A greenhouse vehicle is built as two like bodies, which yaw against each other by up to 25° either way about an upright pin between them. They also roll against each other by up to 13° either way, about a lengthwise axis 235 mm above the ground. This part is the wall that closes each body towards the other.

- Body outline, from the middle plane and the ground: sides 167 mm out from 275 to 448 mm high, then sloping out to 283 mm at 491 mm, and upright to 512 mm.
- At the middle plane the wall stands 35 mm from the pin's axis.
- Sides, floor and deck are 2 mm sheet or thicker, and are cut to follow the wall.
- At full yaw, 25 mm must stay free between the two walls, for fingers.
- It is welded in and keeps out drips and dust.
- 100 a year.

The yaw decides the shape. A flat wall 35 mm from the pin would put its corner, 283 mm out, 53 mm through the other body at 25°.

So the wall is a shallow V. The middle 150 mm is flat, and on each side a wing folds back by 21.3°, until its edge is 116 mm from the pin's plane. At full yaw the nearest points, beside the flat, are still 36 mm apart while the bodies stand level. Full roll swings the top of one fold 60 mm further out, towards the other body's wing, and leaves 31 mm, still more than the 25 mm needed.

It is one piece of 2 mm S235, laser cut and bent twice the same way with an inside radius of 2 mm. One blank saves two long welds that would also have to be tight. The blank's outline follows the body: straight up to 448 mm, out along the slope, and upright again to the top at 512 mm. Bending shortens the wings, so their edges are worked out on the flat blank. It is welded to the neighbouring sheets, brushed along its edges and coated with the body.

The part in FreeCAD (millimetres):

```python
"""Bulkhead. It is drawn lying down: x runs across from the middle plane, and y is the height above the ground.
The flat's outer face is z = 0, 35 from the pin's axis, and +z leads into the body."""

import math
import FreeCAD as App
import Part
from FreeCAD import Vector

SHEET = 2
WING_BACK = -116
BULKHEAD = -35
TUB_HALF, DECK_HALF, BULKHEAD_HALF = 167, 283, 75
SKIRT = 275
WING_ROOT = 448
LIP = 491
TOP = 512
VEE_ANGLE = math.degrees(math.atan2(BULKHEAD - WING_BACK, DECK_HALF - BULKHEAD_HALF))


def setback(angle):
    """From the sharp corner of the blank's underside to where the bend begins."""
    return 2 * SHEET * math.tan(math.radians(angle) / 2)


def make_bulkhead():
    vee = math.radians(VEE_ANGLE)
    begin = BULKHEAD_HALF - setback(VEE_ANGLE)
    end = BULKHEAD_HALF + setback(VEE_ANGLE) * math.cos(vee)

    flat = Part.makeBox(2 * begin, TOP - SKIRT, SHEET, Vector(-begin, SKIRT, 0))

    section = Part.Face(Part.makePolygon([
        Vector(begin, SKIRT, 0),
        Vector(begin, TOP, 0),
        Vector(begin, TOP, SHEET),
        Vector(begin, SKIRT, SHEET),
        Vector(begin, SKIRT, 0),
    ]))
    bend = section.revolve(Vector(begin, 0, 2 * SHEET), Vector(0, -1, 0), VEE_ANGLE)

    # The wing's outer face lies on the slope that starts at the sharp corner
    outline = [(end, SKIRT), (TUB_HALF, SKIRT), (TUB_HALF, WING_ROOT), (DECK_HALF, LIP), (DECK_HALF, TOP), (end, TOP), (end, SKIRT)]
    outer = Part.Face(Part.makePolygon([Vector(x, y, (x - BULKHEAD_HALF) * math.tan(vee)) for x, y in outline]))
    wing = outer.extrude(Vector(-math.sin(vee), 0, math.cos(vee)) * SHEET)

    sides = [bend, wing]
    sides += [s.mirror(Vector(0, 0, 0), Vector(1, 0, 0)) for s in sides]
    return flat.multiFuse(sides).removeSplitter()


result = make_bulkhead()
Part.show(result)
```
